Two spring barrels in a watch drive one pinion, which passes their torque to the centre pinion. That shared pinion is your part; we need 100 a year.

Heights are from the main plate's front. Both barrels have 42 teeth of module 0.3, 20 degrees, shift -0.3, between heights 0.95 and 1.55, and their axes are 7.65 mm from yours. The centre pinion has 7 leaves of the same module, shift +0.3, between 0.85 and 1.65, and its axis is 2.58 mm away.

Your part runs in two jewels with 0.75 mm bores, 0.4 mm thick. Their inner faces lie at heights 0 and 3.2. With both springs at their limit of 5.5 N mm, the teeth push the pinion sideways with 2.5 N in all. It turns less than once an hour but never rests, and gets no attention between services.

The distances settle the teeth. 7.65 less the barrel's 6.3 leaves a pitch radius of 1.35, which is 9 leaves, with a shift of +0.3 to cancel the barrel's. The other mesh agrees: 1.35 + 1.05 + 0.3 × 0.6 = 2.58 mm.

The leaves run from 0.85 to 1.65, the centre pinion's full width, and so overlap the barrels' teeth by 0.1 mm at each side. The body is 1.2 mm thick, below the leaves' 2.13 mm root circle, so the hob runs out freely.

Pivots of 0.72 mm have 0.03 mm of play in the jewels, and each shoulder stands 0.03 mm off its jewel. The lower pivot takes about 1.5 N, or 1.5 / (0.72 × 0.35) = 6 MPa of pressure. Strength is no issue; slow wear under steady load is. So the pinion is stainless 420, turned, hobbed, hardened, and ground on its pivots.

The model, in FreeCAD:

```python
"""Transfer pinion."""

import FreeCAD as App
import Part
from FreeCAD import Vector
from math import acos, cos, degrees, pi, radians, sin, tan


class Gear:
    """Involute teeth of 20 degrees. The wheels carry the backlash."""

    def __init__(self, module, teeth, shift):
        self.module, self.teeth, self.shift = module, teeth, shift
        self.pitch = module * teeth / 2
        self.tip = self.pitch + module * (1 + shift)
        self.root = self.tip - 2.25 * module
        self.backlash = 0.03 * (teeth > 10)


def polar(radius, angle, z):
    return Vector(radius * cos(radians(angle)), radius * sin(radians(angle)), z)


TRANSFER = Gear(0.3, 9, 0.3)
PLAY = 0.03
SHAKE = 0.03
BIG_PIVOT = 0.75 - PLAY
PIVOT_L = 0.35
PLATE_Z = (-2.0, 0)
CENTRE_BRIDGE_Z = (3.2, 4.2)
DRUM_TEETH_Z = (0.95, 1.55)


def rod(d, z0, z1):
    return Part.makeCylinder(d / 2, z1 - z0, Vector(0, 0, z0))


def teeth(gear, z0, z1):
    """A gear with a tooth on +X. Each flank is an arc through three points of the involute."""
    angle, step = radians(20), 360 / gear.teeth
    base = gear.pitch * cos(angle)
    thick = gear.module * (pi / 2 + 2 * gear.shift * tan(angle)) - gear.backlash
    foot = max(base, gear.root)
    flank = [(r, degrees(thick / 2 / gear.pitch + tan(angle) - angle - tan(acos(base / r)) + acos(base / r)))
             for r in (foot, (foot + gear.tip) / 2, gear.tip)]
    half = flank[0][1]

    edges = []
    for k in range(gear.teeth):
        turn = step * k
        up = [polar(r, turn - a, z0) for r, a in flank]
        down = [polar(r, turn + a, z0) for r, a in flank[::-1]]
        edges += [
            Part.Arc(*up).toShape(),
            Part.LineSegment(up[2], down[0]).toShape(),
            Part.Arc(*down).toShape(),
        ]
        gap = [down[2]]
        if foot > gear.root + 0.01:
            gap += [polar(gear.root, turn + half, z0), polar(gear.root, turn + step - half, z0)]
        gap.append(polar(foot, turn + step - half, z0))
        edges += [Part.LineSegment(a, b).toShape() for a, b in zip(gap, gap[1:])]
    return Part.Face(Part.Wire(edges)).extrude(Vector(0, 0, z1 - z0))


def pivots(d, body, z0, z1):
    """An arbor between two jewels whose faces lie at z0 and z1."""
    return rod(d, z0 - PIVOT_L, z1 + PIVOT_L).fuse(rod(body, z0 + SHAKE, z1 - SHAKE))


result = pivots(BIG_PIVOT, 1.2, PLATE_Z[1], CENTRE_BRIDGE_Z[0]).fuse(
    teeth(TRANSFER, DRUM_TEETH_Z[0] - 0.1, DRUM_TEETH_Z[1] + 0.1)
).removeSplitter()
Part.show(result)
```
